- Joins a steering wheel to a bevel gearbox behind a cowl wall. A standing driver also holds on to the wheel.
- Datum: the gearbox's vertical output axis, z rearward to the driver.
- Gearbox: hollow shaft, 20 bore, faces at z −38 and 35.5, keyway for a 6 × 6 key, 1 mm chamfer at the rear mouth.
- Cowl wall: 32 hole, z 36 to 41.
- Steering wheel: hub bore 20, z 91 to 118, same key, 1 mm chamfer in front. Ahead of that bore the hub is counterbored to 29, z 83 to 91. A recess behind the hub is closed by a cap at z 152. Grip radius 170.
- Each end is held by an M12 lock nut on a 6 mm washer.
- Loads: 34 N m of steering; 300 N pushed or pulled along z at the rim.
- 100 a year, indoors.

The push at the rim governs: 300 × 170 = 51 N m of bending. On a 20 mm shaft weakened by a keyway that is about 80 MPa. Quenched and tempered 42CrMo4 takes it easily, notches included, and the shaft is turned from one bar.

A 28 mm collar from z 35.5 to 91 sets the wheel's distance. It passes the wall with 2 mm all round and enters the wheel's counterbore with 0.5 mm, which limits its diameter. Both hubs are pulled against its shoulders by the nuts, so neither depends on a tight bore. The shoulders have 1 mm fillets, which the hubs' chamfers clear.

Each 20 mm seat ends 1 mm short of its hub, so the washer clamps the hub and not the shaft. A 9.5 mm relief lets the M12 thread run out.

The two keyways are 20 mm long, 3.5 mm deep and in line, so both are milled in one clamping. At 34 N m the key presses on the hub with about 97 MPa. Total length is 196 mm. Blackened.

The part in build123d (millimetres):

```python
"""Wheel shaft."""

import math
from build123d import *

STEM_Y = -980
MODULE = 2
FILLET = 1
GEAR_TEETH = 124
PINION_TEETH = 20
BEVEL_BOX = 72
SHAFT_D = 20
HELM_COLLAR = 28
HELM_SEAT = (-745, -718)
HELM_THREADS = ((-40, -58), (120, 138))
KEYS = {"gear": (10, 8, 32, 5), "drum": (8, 7, 36, 4), "wheel": (6, 6, 20, 3.5), "small": (5, 5, 25, 3)}  # DIN 6885: width, height, length and depth of the seat in the shaft
PRESS = 0.02


def side_view(x):
    return Plane.YZ.offset(x)


class Outline(BaseSketchObject):
    """A polygon; a corner (x, y, r) is rounded."""

    def __init__(self, *corners, mode=Mode.ADD):
        points, bends = [Vector(*c[:2]) for c in corners], []
        for corner, before, here, after in zip(corners, points[-1:] + points, points, points[1:] + points):
            u, v, r = (before - here).normalized(), (after - here).normalized(), sum(corner[2:])
            half = math.radians(u.get_angle(v)) / 2
            bends.append((here + u * (r / math.tan(half)), here + (u + v).normalized() * (r / math.sin(half) - r), here + v * (r / math.tan(half))) if r else (here,))
        edges = [Edge.make_three_point_arc(*b) for b in bends if len(b) == 3]
        edges += [Edge.make_line(a[-1], b[0]) for a, b in zip(bends, bends[1:] + bends) if (a[-1] - b[0]).length > 1e-6]
        super().__init__(Face(Wire.combine(edges)[0]), mode=mode)


def stepped(start, *steps, edge=0.5):
    """Half the section of a shaft from steps (diameter, end, fillet there), with its ends and shoulders chamfered and a taper between two fits."""
    corners, z, root = [(0, start)], start, []
    for (before, *_), (d, end, *radius), (after, *_) in zip([(0,), *steps], steps, [*steps[1:], (0,)]):
        corners += [(d / 2 - edge, z), (d / 2, z + edge)] if d - before > 2 * edge else [(d / 2, z + 3 * (abs(d - before) < 0.1), *root)]
        corners += [(d / 2, end - edge), (d / 2 - edge, end)] if d - after > 2 * edge else [(d / 2, end, *radius)]
        z, root = end, radius
    return [*corners, (0, z)]


def key_seat(kind, d, z, s=1):
    """A closed keyway on the +x side of a shaft, or on its -x side."""
    width, height, length, depth = KEYS[kind]
    extrude(side_view(s * (d / 2 - depth)) * Pos(0, z) * slot_face(width, length), height, dir=(s, 0, 0), mode=Mode.SUBTRACT)


def slot_face(width, length):
    with BuildSketch(mode=Mode.PRIVATE) as slot:
        SlotOverall(length, width, rotation=90)
    return slot.sketch.face()


MESH = MODULE * (GEAR_TEETH + PINION_TEETH) / 2
HELM_SEAT_Z = [y - STEM_Y - MESH for y in HELM_SEAT]
HELM_KEY_Z = (0, sum(HELM_SEAT_Z) / 2 - 0.5)
here = Location()

front, back = HELM_THREADS
with BuildPart() as shaft:
    with BuildSketch(Plane.XZ):
        Outline(*stepped(front[1], (12, front[0]), (9.5, front[0] + 3), (SHAFT_D - PRESS, BEVEL_BOX / 2 - 0.5, FILLET), (HELM_COLLAR, HELM_SEAT_Z[0], FILLET),
                         (SHAFT_D - PRESS, back[0] - 3), (9.5, back[0]), (12, back[1]), edge=0.8))
    revolve(axis=Axis.Z)
    for z in HELM_KEY_Z:
        key_seat("wheel", SHAFT_D, z)

result = shaft.part
```
